- Body of a small robot-arm joint: holds gear, motor and brake, and joins the next link at right angles.
- Datum: joint axis, heights from the seam where the output turns; keep 0.5 mm clear of it.
- Reducer from below: flange 70 across, seat at 17, eight M3 on a 64 circle; body 54 across, up to 43.
- Stator 50 x 8, from 49 to 57, bonded from above.
- On a face at 57: three M3 posts at radius 31 (60°, 180°, 300°) for a plate and a board, both 69.6 across, and a 4 mm brake pin at radius 30 (120°) whose spring stands at 37.7.
- Side link at 0°: axis at height 44.65, end face 50 from the joint axis. Its spigot is 64 across and 9 long, with six radial M3 screws 5 from the edge, under rings of 70 bore.
- Leads pass from that link to the top.
- A lid closes the top on a plane at 78, rising 15° toward the link.
- 28 N m peak. Outdoors. 3 a year.

A barrel with a side branch, hollow both ways, is a casting's shape. At three a year only sand casting makes sense; I use A356 and then machine the seats.

The barrel is 77 mm across and the branch 73, blended with an 18 mm radius. Bores step inward from both ends: 71 for the flange, 54.05 for the reducer's body, then 50.05 for the stator from above, which rests on a small ledge left by a 48.8 bore. The 71 mm bores leave walls of 3 mm. That is thin for sand casting, so these bores are cast at 67, with walls of 5 mm, and turned out to 71. Strength doesn't ask for more: 28 N m shears such a wall with 28,000 / (2π x 37² x 3) = 1.1 MPa.

The branch ends in a 64 mm socket, 9 deep, inside a collar of 70 on which the rings sit. The radial screws are countersunk so that their heads stay under the rings. A 34 mm pocket, set higher than the branch's axis, opens the way for the leads. The pin's hole is 19.3 deep and takes its spring as well.

The model, in CadQuery:

```python
"""Wrist housing."""

import math
import cadquery as cq

CLEAR = {3: 3.4}
PITCH = {3: 0.5}
SUNK_HEAD = {3: 6.72}
SEAM = 0.5
FIT = 0.05

d, port_d, port_z, port, blend, parting, slant = 77, 73, 44.65, 50, 18, 78, 15
socket, band, collar = 64, 9, 70
radial_at, radial_m, radial_n = 5, 3, 6
pocket_d, pocket_z, pocket_x = 34, 52, 31
seat, flange_d, flange_t, flange_pcd = 17, 70, 7, 64
gear_m, gear_n, flange_l = 3, 8, 12
body_d, body_l = 54, 26
motor_d, stack, rim, shelf, room = 50, 8, 1.6, 57, 71
collar_h, wave_h = 5.3, 1.2
pin_r, pin_d, pin_l = 30, 4, 14
posts, post_r = (60, 180, 300), 31
BRAKE_CLEAR = 0.8
PIN_ANGLE = 120
PIN_HEAD_H = 3
SPRING_FITTED = 8
POST_THREAD = 7

disc = shelf + collar_h + wave_h
pin_top = disc - BRAKE_CLEAR
spring = pin_top - PIN_HEAD_H - pin_l - SPRING_FITTED
pin_bore = shelf - spring
flange_thread = flange_l - flange_t + 1


def tan(angle):
    return math.tan(math.radians(angle))


def polar(r, angle):
    return r * math.cos(math.radians(angle)), r * math.sin(math.radians(angle))


def circle_of(pcd, count):
    """Even places on a circle; the first lies half a step from the x axis."""
    return [polar(pcd / 2, 180 / count + k * 360 / count) for k in range(count)]


def drill(z, points, d, depth):
    """Round tools standing on level z; a negative depth goes down."""
    return cq.Workplane("XY", origin=(0, 0, z)).pushPoints(points).circle(d / 2).extrude(depth)


def drilled_depth(m, depth):
    return depth + 2.5 * PITCH[m]


def housing_skin(neck):
    """Barrel and side port with their blend, overlong at all three ends; the blend runs out at x = neck."""
    barrel = (
        cq.Workplane("XY", origin=(0, 0, port_z))
        .circle(d / 2)
        .extrude(1.5 * d, both=True)
        .rotate((0, 0, 0), (0, 0, 1), 180)
    )
    side = cq.Workplane("YZ").center(0, port_z).circle(port_d / 2).extrude(d)
    skin = (
        barrel.union(side)
        .edges()
        .filter(lambda e: e.geomType() not in ("CIRCLE", "LINE"))
        .fillet(blend)
    )
    flare = (port_z + 2 - port_d / 2) / (neck - d / 2)
    back, r = d / 2 - 8, port_d / 2 - 0.3
    run_out = [
        (neck, port_z + r),
        (2 * d, port_z + r),
        (2 * d, 4 * d),
        (back, 4 * d),
        (back, port_z + r + flare * (neck - back)),
    ]
    return skin.cut(
        cq.Workplane("XZ").polyline(run_out).close().revolve(360, (0, port_z, 0), (1, port_z, 0))
    )


housing = housing_skin(port - (band + 0.5)).intersect(
    cq.Workplane("XY")
    .box(port + d, 2 * d, 2 * d - SEAM, centered=(False, True, False))
    .translate((-d, 0, SEAM))
)
housing = housing.cut(
    cq.Workplane(cq.Plane((0, 0, parting), (0, 1, 0), (-tan(slant), 0, 1)))
    .rect(4 * d, 4 * d)
    .extrude(4 * d)
)

# From the seam inward
flange_r, body_r = (flange_d + 1) / 2, (body_d + FIT) / 2
rim_r, motor_r = (motor_d - 2 * rim + 2) / 2, (motor_d + FIT) / 2
housing_bores = [
    (0, 0),
    (flange_r, 0),
    (flange_r, seat),
    (body_r + 0.5, seat),
    (body_r, seat + 0.5),
    (body_r, seat + body_l + 1),
    (rim_r, seat + body_l + 1),
    (rim_r, shelf - stack),
    (motor_r, shelf - stack),
    (motor_r, shelf),
    (room / 2, shelf),
    (room / 2, 2 * d),
    (0, 2 * d),
]
housing = housing.cut(
    cq.Workplane("XZ").polyline(housing_bores).close().revolve(360, (0, 0, 0), (0, 1, 0))
)

gear_places = circle_of(flange_pcd, gear_n)
post_places = [polar(post_r, a) for a in posts]
housing = (
    housing
    .cut(drill(seat, gear_places, gear_m, flange_thread))
    .cut(drill(seat, gear_places, gear_m - PITCH[gear_m], drilled_depth(gear_m, flange_thread)))
    .cut(drill(shelf, post_places, 3, -POST_THREAD))
    .cut(drill(shelf, post_places, 3 - PITCH[3], -drilled_depth(3, POST_THREAD)))
    .cut(drill(shelf, [polar(pin_r, PIN_ANGLE)], pin_d, -pin_bore))
)

# the cables' way from the port to the board
housing = housing.cut(
    cq.Workplane("YZ", origin=(pocket_x, 0, pocket_z)).circle(pocket_d / 2).extrude(port - pocket_x)
)

# The bore for a hub, the seat of the seam's rings, and the holes round it
hub_bore = [
    (0, 0),
    (0, socket / 2 + 0.5),
    (-0.5, socket / 2),
    (-band, socket / 2),
    (-band, 0),
]
housing = housing.cut(
    cq.Workplane("XZ", origin=(port, 0, port_z))
    .polyline(hub_bore)
    .close()
    .revolve(360, (0, 0, 0), (1, 0, 0))
)
rebate = cq.Workplane("YZ", origin=(port, 0, port_z)).circle(d).circle(collar / 2).extrude(-band)
housing = housing.cut(rebate)

# The heads of a seam's screws lie on this diameter, wholly under the collar's skin
sunk_circle = collar - 0.6
head_r = sunk_circle / 2
cone = (SUNK_HEAD[radial_m] - CLEAR[radial_m]) / 2
countersink = (
    cq.Workplane("XY", origin=(port - radial_at, 0, port_z))
    .polyline([
        (0, head_r - (collar - socket) / 2 - 1),
        (CLEAR[radial_m] / 2, head_r - (collar - socket) / 2 - 1),
        (CLEAR[radial_m] / 2, head_r - cone),
        (SUNK_HEAD[radial_m] / 2 + 1, head_r + 1),
        (0, head_r + 1),
    ])
    .close()
    .revolve(360, (0, 0, 0), (0, 1, 0))
)
for k in range(radial_n):
    housing = housing.cut(countersink.rotate((0, 0, port_z), (1, 0, port_z), k * 360 / radial_n))

result = housing
```
